Power leads enter a drone's folding arm through a slot in the side of its root. When the arm folds by up to 120 degrees they must bend gently and not rub on the slot's metal edges. That is this part's job.

From the pivot axis going inboard, the slot starts at 24 mm and runs out through the tail at 98 mm. It is 34 mm high with 6 mm corners, in a side face 25 mm from the arm's centreline. Pin sleeves of 18 mm stand at 0 and 80 mm.

The leads form a ribbon 24 mm high: four of 6 mm, one over another, and two thin ones. Outboard they run 13.7 mm beyond the centreline, on the side away from the slot. Their centres may not bend tighter than 18 mm. A spring keeps up to 24 N in them, which must not reach the plugs further out. 400 a year.

What the leads need is a drum to wrap round, a smooth edge and an anchor. One sintered PA12 piece is to give all three. The shape would need a complicated mould, which 400 a year don't justify.

The drum has a radius of 17.7 mm, so a 6 mm lead bends at 20.7 mm on its centre. It stands 30 mm inboard of the pivot and fills the slot's end, cut flat there to match. Toward the arm's far side it reaches 10.6 mm past the centreline, which is just where the ribbon runs by. Its outer side ends 0.2 mm inside the root's face, so nothing stands out when the arm swings.

From the drum two lips, 1.3 mm thick, follow the slot's upper and lower edges to the tail and cover the cut metal. A channel through the drum takes a cable tie with its head, which is to hold the ribbon and take the 24 N. A 14 mm hole runs through the drum. The piece has 0.1 mm round it for adhesive.

If the pocket for the tie's head were closed inside the drum, only two slots of 1.3 by 4.2 mm would lead there, too small for a head of 5 by 3.5 mm. So the channel and the pocket are open at the drum's flat end, and the pocket, 5.6 mm wide, runs on along that end to the outer side, across the 14 mm hole. The tie slips on from the flat end, and its tail is pulled tight and trimmed before the piece is bonded in; the spring pulls the leads inboard, which keeps the tie in its channel.

CAD program (build123d, mm):

```python
"""Cable saddle. It fills the end of the slot, and is bonded in."""

from build123d import *

HIGH = (Align.CENTER, Align.CENTER, Align.MAX)
SIDES = (-1, 1)
TIE_W, TIE_T, TIE_HEAD = 3.6, 1, (5, 3.5)  # cable tie; length and height of its head
BOND = 0.1  # glue line
ROOT_W = 50
TAIL = -98
CABLE_SLOT = (-24, 34, 10, 6)  # end, height, floor from the middle, corner radius: the leads peel out of the tail as it folds
SADDLE_R, SADDLE_LIP = 17.7, 1.3  # a drum in the slot, round which the leads wrap, and its lips along the slot's edges
POWER_D = 6
SIGNAL_D = 2.5
RIBBON_Y = 13.7
TIE_LOOP = (11.7, 24.8)  # width and height inside the tie that holds the ribbon to the saddle
ROLLER_PLAY = 0.3
PHASE_D = 5


def holes(places, d, depth):
    """Plain holes that go in along -z of each place."""
    with Locations(*places):
        Cylinder(d / 2, depth, align=HIGH, mode=Mode.SUBTRACT)


def on_top(points, z):
    return [Location((x, y, z)) for x, y in points]


def tie_loop(inside, grow=0):
    """A cable tie round leads that run along x; its head is at +y, and grow makes the room for it."""
    wide, high = inside
    with BuildPart() as tie:
        with BuildSketch(Plane.YZ):
            RectangleRounded(wide + 2 * (TIE_T + grow), high + 2 * (TIE_T + grow), PHASE_D / 2 + TIE_T + grow)
            with Locations((wide / 2, 0)):
                Rectangle(TIE_HEAD[1] + grow, TIE_HEAD[0] + 2 * grow, align=(Align.MIN, Align.CENTER))
            RectangleRounded(wide, high, PHASE_D / 2, mode=Mode.SUBTRACT)
        extrude(amount=TIE_W / 2 + grow, both=True)
    return tie.part


SADDLE_AT = (CABLE_SLOT[0] - CABLE_SLOT[3], ROOT_W / 2 - 0.2 - SADDLE_R)
SADDLE_TIE = Pos(SADDLE_AT[0] + 1, TIE_LOOP[0] / 2 - RIBBON_Y - POWER_D / 2 - SIGNAL_D + 1, 0)

end, height, floor, corner = CABLE_SLOT
inner, outer, tie = SADDLE_AT[1] - SADDLE_R, SADDLE_AT[1] + SADDLE_R, SADDLE_TIE * tie_loop(TIE_LOOP, ROLLER_PLAY)
with BuildPart() as saddle:
    with BuildSketch():
        with Locations(SADDLE_AT):
            Circle(SADDLE_R)
            Rectangle(corner, 2 * SADDLE_R, align=(Align.MIN, Align.CENTER))
    extrude(amount=height / 2, both=True)
    with Locations(*[(TAIL, outer, s * (height - SADDLE_LIP - 2 * BOND) / 2) for s in SIDES]):
        Box(SADDLE_AT[0] - TAIL, outer - floor - 1, SADDLE_LIP, align=(Align.MIN, Align.MAX, Align.CENTER))
    with BuildSketch(Plane.XZ.offset(-inner)):
        with Locations((end + TAIL / 2, 0)):
            RectangleRounded(-TAIL - 2 * BOND, height - 2 * BOND, corner - BOND)
    extrude(amount=inner - outer, mode=Mode.INTERSECT)
    holes(on_top([(SADDLE_AT[0] - 4, SADDLE_AT[1] + 2)], height / 2), 14, height)
    for x in (0, TIE_W):  # the channel is open at the flat end, where the tie slips on
        add(Pos(x, 0, 0) * tie, mode=Mode.SUBTRACT)
    with Locations(SADDLE_TIE * Pos(-TIE_W / 2 - ROLLER_PLAY, TIE_LOOP[0] / 2 + TIE_T, 0)):  # the head's pocket runs on to the outer side, and lets the tie's tail out
        Box(2 * corner, 2 * SADDLE_R, TIE_HEAD[0] + 2 * ROLLER_PLAY, align=(Align.MIN, Align.MIN, Align.CENTER), mode=Mode.SUBTRACT)

result = saddle.part
```
